Needed: the upright that carries a 28 mm stepping motor at the end of a lead screw slide, 2,000 a year. Take sizes from the motor's axis and from the inner face, toward the carriage.

- Motor, on the outer side: 28 square, pilot 21.98 across and 2 high, four M2.5 threads on a 23 square. Only 3.9 mm of each thread is free.
- The rotor's 7 mm nose turns inside the part and ends 1 mm short of the inner face.
- The carriage stops against the inner face with up to 31 N, so nothing may stand out of it.
- The base's seat is 30 wide, 15.5 below the axis. A 2.5 mm dowel stands 2 above it on the centreline, 2.75 from the inner face, with M2.5 screws 6.5 either side that reach 5.2 up. The part slides on along the axis, until its inner face meets the ends of the base's side walls.
- Pilot seat within a 0.04 zone of foot and dowel.
- The motor gives off 4.5 W, which should pass to the base.

Heat and alignment both pass through this plate, so it is solid 6061, milled from flat bar with the pilot seat bored. At 7 mm thick it has room for the pilot on one side and sunk screw heads on the other.

The pilot recess is 22 across and 2.2 deep, so the motor seats on its face and not on the pilot's end. An 8 mm hole clears the turning nose by 0.5 all round. The counterbores for the motor screws are 4 deep, which leaves 3 mm under the heads. An M2.5x6 screw then has 3 mm of thread in the motor and stays short of the 3.9 limit, with its head below the stop face.

The foot has a through fork 2.52 wide for the dowel and two M2.5 threads 6 deep. The plate's top is 14.5 above the axis, just over the motor's edge.

CAD program (build123d, mm):

```python
"""Motor plate."""

from math import radians, tan
from build123d import *

PITCH = {1.6: 0.35, 2: 0.4, 2.5: 0.45, 3: 0.5}
COUNTERBORE = {2: 4.4, 2.5: 4.7, 3: 6}
CLEARANCE = {2: 2.4, 2.5: 2.7, 3: 3.4}
EDGE = 0.2
LEAD_IN = 0.3
WIDTH = 30
SEAT_Z = 5.5  # the base's seat; this, AXIS_Z and PLATE_TOP are heights above the base's underside
AXIS_Z = 21
PLATE_T, PLATE_TOP, PLATE_R = 7, 35.5, 1.5
FOOT_IN, FOOT_Y = 2.75, 6.5  # two M2.5 from below and a dowel between them, from the inner face
FOOT_TAP = 6
DOWEL_D = 2.5
FORK_W, FORK_H, FORK_R = DOWEL_D + 0.02, 3.2, 1.2  # the plate slides over the dowel, up to the ends of the base's side walls
PLATE_HOLE_D, PILOT_RECESS = 8, 2.2
MOTOR_SINK = 4
TIE_PITCH = 23
PILOT_D = 22
DOWN = (Align.CENTER, Align.CENTER, Align.MAX)


def rectangle_points(dx, dy):
    return [(i * dx / 2, j * dy / 2) for i, j in ((1, 1), (-1, 1), (-1, -1), (1, -1))]


TIE_POINTS = rectangle_points(TIE_PITCH, TIE_PITCH)


def drill_depth(d, thread):
    """Full-diameter depth of the tap drill under a blind thread."""
    return thread + 1.5 * PITCH[d]


def drilled(d, depth, top_d=None, top_depth=0):
    """The room of a blind hole under z = 0, ending in the drill's point; top_d is its thread."""
    with BuildPart() as hole:
        Cylinder(d / 2, depth, align=DOWN)
        with Locations((0, 0, -depth)):
            Cone(0, d / 2, d / 2 / tan(radians(70)), align=DOWN)
        if top_d:
            Cylinder(top_d / 2, top_depth, align=DOWN)
    return hole.part


def tapped(d, thread):
    return drilled(d - PITCH[d], drill_depth(d, thread), d, thread)


def plate_outline(top, radius, fork=True):
    with BuildSketch() as outline:
        with Locations((0, SEAT_Z - AXIS_Z)):
            Rectangle(WIDTH, top - SEAT_Z, align=(Align.CENTER, Align.MIN))
        fillet(outline.vertices().group_by(Axis.Y)[-1], radius)
        if fork:
            with Locations((0, SEAT_Z - AXIS_Z)):
                RectangleRounded(FORK_W, 2 * FORK_H, FORK_R, mode=Mode.SUBTRACT)
    return outline.sketch


def plate_blank(thickness, top, radius):
    """A plate about the screw's axis: Y is up, and the face toward the carriage lies on z = 0."""
    outline, screw_hole = plate_outline(top, radius), tapped(2.5, FOOT_TAP)
    with BuildPart() as plate:
        with BuildSketch():
            add(outline)
        extrude(amount=thickness)
        chamfer(plate.edges().filter_by(Plane.XY), EDGE)
        with Locations(Plane(origin=(0, SEAT_Z - AXIS_Z, FOOT_IN), x_dir=(1, 0, 0), z_dir=(0, -1, 0))):
            with Locations((-FOOT_Y, 0), (FOOT_Y, 0)):
                add(screw_hole, mode=Mode.SUBTRACT)
    return plate.part


blank = plate_blank(PLATE_T, PLATE_TOP, PLATE_R)
with BuildPart() as plate:
    add(blank)
    Hole(PLATE_HOLE_D / 2)
    with Locations((0, 0, PLATE_T)):
        Cylinder(PILOT_D / 2, PILOT_RECESS, align=DOWN, mode=Mode.SUBTRACT)
        Cone(PILOT_D / 2, PILOT_D / 2 + LEAD_IN, LEAD_IN, align=DOWN, mode=Mode.SUBTRACT)
    with Locations(Plane(origin=(0, 0, 0), x_dir=(1, 0, 0), z_dir=(0, 0, -1))), Locations(*TIE_POINTS):
        CounterBoreHole(CLEARANCE[2.5] / 2, COUNTERBORE[2.5] / 2, MOTOR_SINK)

result = plate.part
```
